Inside a robot's equipment tower, two of these shelves (120 a year) carry a computer or router of up to 1.4 kg and tie four posts to the outer skin. From the back wall's inner face and the centreline, the 25 mm square posts stand at 44.5 and 176.5 mm forward and 180 mm to each side, the skin's inner faces lie at 308.8 mm to each side and 239 mm forward with rounded front corners, and its bolt holes for M6 are 98.5 mm forward and 15 mm below the shelf's top. The unit has a flat base, 130 x 200 mm for the computer and 110 x 180 mm for the router, with M4 threads at 90 x 160 mm about a point 131.5 mm forward, a cable bundle in a grommet for a 50 mm hole rises 34.5 mm forward on the centreline, cooling air must pass upward, and jolts reach 3 g.

Load hardly matters here: 1.4 kg at 3 g is 41 N. What counts is joining posts, back wall and skin in one flat piece, so it is 1.5 mm 5052 sheet, laser-cut, bent and welded in.

- Four square holes let the shelf slide down over the posts and be welded to them. They are 25.6 mm, because extruded 25 mm tube may measure up to 25.3 mm: a 25.2 mm hole would be 0.1 mm too small for it, and this one leaves 0.3 mm.
- Each side has a flange, 26 mm deep and 140 mm long, that lies against the skin. A pressed-in M6 nut takes the bolt from outside.
- The front stops 11 mm short of the skin, and its corners are cut off to clear the rounded ones.
- Large openings beside the posts let the air through. The unit covers the one under it, which only bares its underside to the air. The strips left between them carry the four 4.5 mm holes for the unit.

The model, in CadQuery:

```python
"""Tower shelf."""

import cadquery as cq

SIDES = (-1, 1)
T12 = 1.21
T15 = 1.52
CLEAR = {3: 3.4, 4: 4.5, 5: 5.5, 6: 6.6, 8: 9, 10: 11}  # clearance holes, ISO 273
CLINCH = {4: (5.4, 7.9, 2), 5: (6.4, 8.7, 2), 6: (8.7, 11, 4)}  # self-clinching nuts: shank, body, height
TOE_Y = 180
TOWER_X = (322, 564)
TOWER_Y = 310
SKIN_T = T12
POSTS_X = (368, 500)
POST = 25
TOWER_T = T15
SHELF_SCREW_X = 422
SHELF_SCREW_DROP = 15


def window(places, length, width, r):
    """Cutters for windows with rounded corners."""
    return cq.Workplane("XY").pushPoints(places).rect(length, width).extrude(6, both=True).edges("|Z").fillet(r)


def flange(x, y, t, height):
    """A flange bent down from the sheet's edge at y, between the two places in x."""
    r = t  # inside bend radius
    return (
        cq.Workplane("YZ", origin=(x[0], y, 0))
        .moveTo(-0.2, 0)
        .lineTo(0, 0)
        .radiusArc((r + t, -r - t), r + t)
        .lineTo(r + t, -height)
        .lineTo(r, -height)
        .lineTo(r, -r - t)
        .radiusArc((0, -t), -r)
        .lineTo(-0.2, -t)
        .close()
        .extrude(x[1] - x[0])
    )


SKIN_IN_Y = TOWER_Y - SKIN_T
BACK_IN = TOWER_X[0] + TOWER_T
SHELF_Y, SHELF_FLANGE_X = SKIN_IN_Y - 2 * TOWER_T, (385, 525)
POST_PLACES = [(x, s * TOE_Y) for x in POSTS_X for s in SIDES]

SHELF_UNIT_X, SHELF_UNIT_SCREWS, SHELF_LEAD, TRAY_WINDOW_X = 455, (90, 160), (358, 0), sum(POSTS_X) / 2
RISER_D = 50


def tower_tray(front):
    """A plate with a flange down each side and a hole for the harness."""
    plate = (
        cq.Workplane("XY", origin=(0, 0, -TOWER_T))
        .polyline([
            (BACK_IN, -SHELF_Y), (SHELF_FLANGE_X[1] + 2, -SHELF_Y), (front, 30 - SHELF_Y),
            (front, SHELF_Y - 30), (SHELF_FLANGE_X[1] + 2, SHELF_Y), (BACK_IN, SHELF_Y),
        ])
        .close()
        .extrude(TOWER_T)
    )
    side = flange(SHELF_FLANGE_X, SHELF_Y, TOWER_T, 26)
    return (
        plate.union(side)
        .union(side.mirror("XZ"))
        .cut(cq.Workplane("XY").center(*SHELF_LEAD).circle(RISER_D / 2).extrude(12, both=True))
        .cut(window([(TRAY_WINDOW_X, s * 262) for s in SIDES], 160, 50, 20))
    )


def make_tower_shelf():
    """Its top is z = 0 and the centreline y = 0; x points forward, and the back wall's inner face is at x = 323.52."""
    unit_holes = (
        cq.Workplane("XY", origin=(SHELF_UNIT_X, 0, 0))
        .rarray(*SHELF_UNIT_SCREWS, 2, 2)
        .circle(CLEAR[4] / 2)
        .extrude(12, both=True)
    )
    nut_holes = (
        cq.Workplane("XZ", origin=(SHELF_SCREW_X, 0, -SHELF_SCREW_DROP))
        .circle(CLINCH[6][0] / 2)
        .extrude(TOWER_Y, both=True)
    )
    return (
        tower_tray(TOWER_X[1] - 12)
        .cut(window(POST_PLACES, POST + 0.6, POST + 0.6, 1))  # extruded tube may be 0.3 over size
        .cut(window([(TRAY_WINDOW_X, s * 165) for s in SIDES], 80, 110, 20))
        .cut(window([(SHELF_UNIT_X, 0)], 70, 140, 20))
        .cut(unit_holes)
        .cut(nut_holes)
    )


result = make_tower_shelf()
```
